The part is a pinion that idles on a servo's output shaft and also props that shaft when a horn is pressed on with 50 N.

Let z = 0 be the top of the bronze bush below, whose chamfered bore opens to 1.6 mm. The output wheel's underside is at z = 4.32 mm, with a 0.1 mm fillet where the 1.485 mm shaft leaves it. Allow 0.1 mm of end play at each face. The pinion carries its own wheel, bore 2.1 mm, from z = 1.42 to 2.42, and drives a 30-tooth wheel, module 0.3, shift -0.45, from z = 2.87 to 3.87, 5.85 mm away. A third wheel on that other axis, 9.03 mm across, spins past from z = 0.27 to 0.97. Stall torque: 13 mN m. Small bores can be broached, not honed. Quantity: 20,000 yearly.

The push decides the length: 4.32 - 0.2 = 4.12 mm, so the pinion reaches from output wheel to bush. Teeth can't run all the way. They are 3.51 mm across, and the passing wheel leaves only 1.335 mm of radius. So the lower 2.32 mm is a plain 2.13 mm spigot, which clears that wheel by 0.27 mm and also takes the pressed wheel.

Above it stand 9 teeth, 1.65 mm long with +0.45 shift, and a 2.2 mm thrust collar. The collar's bore opens to 1.72 mm, past the shaft's fillet, so it lands flat. At the foot, 50 N on 1.2 mm² gives 41 MPa.

It is 42CrMo4: turned, broached, hobbed, hardened and ground. The bore is cut to 1.52 mm; the pressed wheel closes it by about 0.02 mm, leaving about 0.015 mm on the shaft.

The model, in build123d:

```python
"""Second pinion, from its foot, which stands 0.1 mm above the brief's z = 0, the bush's top."""

import math
from build123d import *

MODULE = 0.3
PINION_TEETH = 9
SHIFT = 0.45  # plus on the pinions against undercut, minus on the wheels
TOPPING = 0.2  # modules off a pinion's outside diameter, for a land on its tips
FLOAT, SHAFT_FLOAT = 0.07, 0.1  # end play at each thrust face: on the other axis's pin, and on the output shaft's tail
RUN = 0.015  # play of a sized bore on its ground pin or tail
PRESS = 0.03  # a pinion's spigot in its wheel
SECOND_CLOSURE = 0.02
BREAK, FINE_BREAK = 0.1, 0.05  # edges of small bores, and of thin spigots and bushes
FIRST_WHEEL_T = 0.7
WHEEL_T = 1.0
WHEEL_BORE = 2.1
WHEEL_GAP = 0.45  # from one wheel's face to the next; 0.18 is left at full end play
COLLAR_D, COLLAR_H = 2.2, 0.15  # a pinion ends in a plain thrust face
DECK_FLOOR, THRUST_Z = -0.85, -0.65  # the bush's top, and the face under the other axis's gears; these and the levels below are measured from a seam of the case, 0.85 mm above the bush's top
FIRST_Z = THRUST_Z + FLOAT
SECOND_Z = FIRST_Z + FIRST_WHEEL_T + WHEEL_GAP
THIRD_Z = SECOND_Z + WHEEL_T + WHEEL_GAP
OUTPUT_Z = THIRD_Z + WHEEL_T + WHEEL_GAP
SECOND_FOOT = DECK_FLOOR + SHAFT_FLOAT  # the second pinion's spigot runs on through its wheel, down to the bush
SECOND_SPIGOT = SECOND_Z + WHEEL_T - SECOND_FOOT
SECOND_FACE = OUTPUT_Z - SHAFT_FLOAT - COLLAR_H - SECOND_Z - WHEEL_T
BUSH_BORE = 1.5
TAIL_D = BUSH_BORE - RUN
SECOND_BORE = TAIL_D + RUN + SECOND_CLOSURE
UP = (Align.CENTER, Align.CENTER, Align.MIN)
DOWN = (Align.CENTER, Align.CENTER, Align.MAX)


def tip_d(teeth, shift):
    return MODULE * (teeth + 2 + 2 * shift - (TOPPING if shift > 0 else 0))


def involute_teeth(teeth, shift, thinned=0, module=MODULE, angle=20, outside=None):
    """The outline of a spur gear, with a tooth on +X."""
    a = math.radians(angle)
    pitch = module * teeth / 2
    base, root, tip = pitch * math.cos(a), pitch - (1.25 - shift) * module, (outside or tip_d(teeth, shift)) / 2
    foot = max(base, root)
    radii = [foot + (tip - foot) * (k / 4) ** 2 for k in range(5)]

    def half(r):
        roll = math.acos(base / r)
        return (math.pi / 2 + 2 * shift * math.tan(a) - thinned / module) / teeth + math.tan(a) - a - math.tan(roll) + roll

    def at(tooth, turn, r):
        return r * math.cos(2 * math.pi * tooth / teeth + turn), r * math.sin(2 * math.pi * tooth / teeth + turn)

    # under the base circle a flank runs straight to the land that the hob's tip leaves
    heel = (math.pi / 2 + 2.5 * math.tan(a)) / teeth if root < base else half(root)
    with BuildSketch() as outline:
        with BuildLine():
            for k in range(teeth):
                for side in (-1, 1):
                    Spline([at(k, side * half(r), r) for r in radii])
                    if root < base:
                        Line(at(k, side * heel, root), at(k, side * half(base), base))
                ThreePointArc(at(k, -half(tip), tip), at(k, 0, tip), at(k, half(tip), tip))
                ThreePointArc(at(k, heel, root), at(k + 0.5, 0, root), at(k + 1, -heel, root))
        make_face()
    return outline.sketch


face = SECOND_FACE
spigot = SECOND_SPIGOT
bore = SECOND_BORE

with BuildPart() as gear:
    Cylinder((WHEEL_BORE + PRESS) / 2, spigot, align=UP)
    chamfer(gear.edges().group_by(Axis.Z)[0], FINE_BREAK)
    with BuildSketch(Plane.XY.offset(spigot)):
        add(involute_teeth(PINION_TEETH, SHIFT))
    extrude(amount=face)
    with Locations((0, 0, spigot + face + COLLAR_H)):
        Cylinder(COLLAR_D / 2, COLLAR_H, align=DOWN)
        CounterSinkHole(bore / 2, bore / 2 + BREAK, counter_sink_angle=90)

result = gear.part
```
